Joint at the foot of a torch's height rod: it holds a horizontal bar on which the torch is pushed sideways to centre it.
- Upright rod: 24.95 mm across, with an M5 cross thread 8 mm above its end.
- Horizontal bar: stainless, 13.95 mm square, its axis 11 mm below the rod's end. It slides 20 mm each way.
- A thumb screw, M5 × 12, locks the bar from one side, in a groove 6 mm wide whose floor lies 5.5 mm from the bar's axis and whose ends limit the slide. Its collar ends up 17.5 mm from the bar's axis.
- With the torch raised, a fixed housing comes down to 18 mm above the rod's end.
- The torch and its clamp, 1.2 kg, hang 70 mm out along the bar, and must stay upright while the screw is slack.
- Spatter, no regular greasing.
- Yearly need: 40.

The stainless bar has to slide dry, and brass does that without seizing. I mill the block from C360.

It is 32 mm square and 42 mm high. The rod enters a socket 17 mm deep, so the block's top stays 1 mm under the housing when the torch is up. One M5 screw through the 3.5 mm side wall pulls the rod against the socket.

The bar runs in a 14 mm square hole through the full 32 mm. With 0.05 mm of play it can sag by 0.05 / 32, about 0.09 degrees, and twist by 0.05 / 14, about 0.2 degrees, so the torch stays upright with the screw loose. I drill 14.4 mm first and broach the corners; the slightly larger drill leaves the broach little to cut. About 4 mm of brass remains between hole and socket.

The thumb screw has 9 mm of thread, and the face 16 mm from the axis leaves its collar free, so the tip does the clamping.

The model, in CadQuery:

```python
"""Rod clamp.

The origin is where the rod's axis meets the bar's, 11 mm below the rod's end; z points up and the bar runs along y.
ROD_Z, CROSS_Z and CLAMP_SCREW_Z are heights in the machine: of the rod's end, the bar's axis and the rod's cross thread.
"""

import cadquery as cq

CLEARANCE = {3: 3.4, 4: 4.5, 5: 5.5, 6: 6.6, 8: 9, 10: 11, 12: 13.5}

ROD_D = 25
ROD_Z = 317
CLAMP_W = 32
CLAMP_BELOW = 14
CLAMP_ABOVE = 28
CROSS_Z = 306
CLAMP_SCREW_Z = 325
CROSS_W = 14  # square, so that the torch stays upright while the thumb screw is slack
CROSS_PILOT = 14.4  # drilled before the square is broached

# Threads stand at their major diameter.
clamp = (
    cq.Workplane("XY")
    .workplane(offset=-CLAMP_BELOW)
    .box(CLAMP_W, CLAMP_W, CLAMP_BELOW + CLAMP_ABOVE, centered=(True, True, False))
    .edges("|Z")
    .fillet(6)
    .faces(">Z")
    .workplane(origin=(0, 0, 0))
    .hole(ROD_D, CLAMP_ABOVE - (ROD_Z - CROSS_Z))
    .faces(">Y")
    .workplane(origin=(0, 0, 0))
    .cskHole(CROSS_PILOT, CROSS_PILOT + 1, 90)
    .cut(cq.Workplane("XY").box(CROSS_W, CLAMP_W, CROSS_W))
    .faces("<Y")
    .workplane(origin=(0, 0, CLAMP_SCREW_Z - CROSS_Z))
    .hole(CLEARANCE[5], 5)
    .faces(">X")
    .workplane(origin=(0, 0, 0))
    .hole(5, 12)
)

result = clamp
```
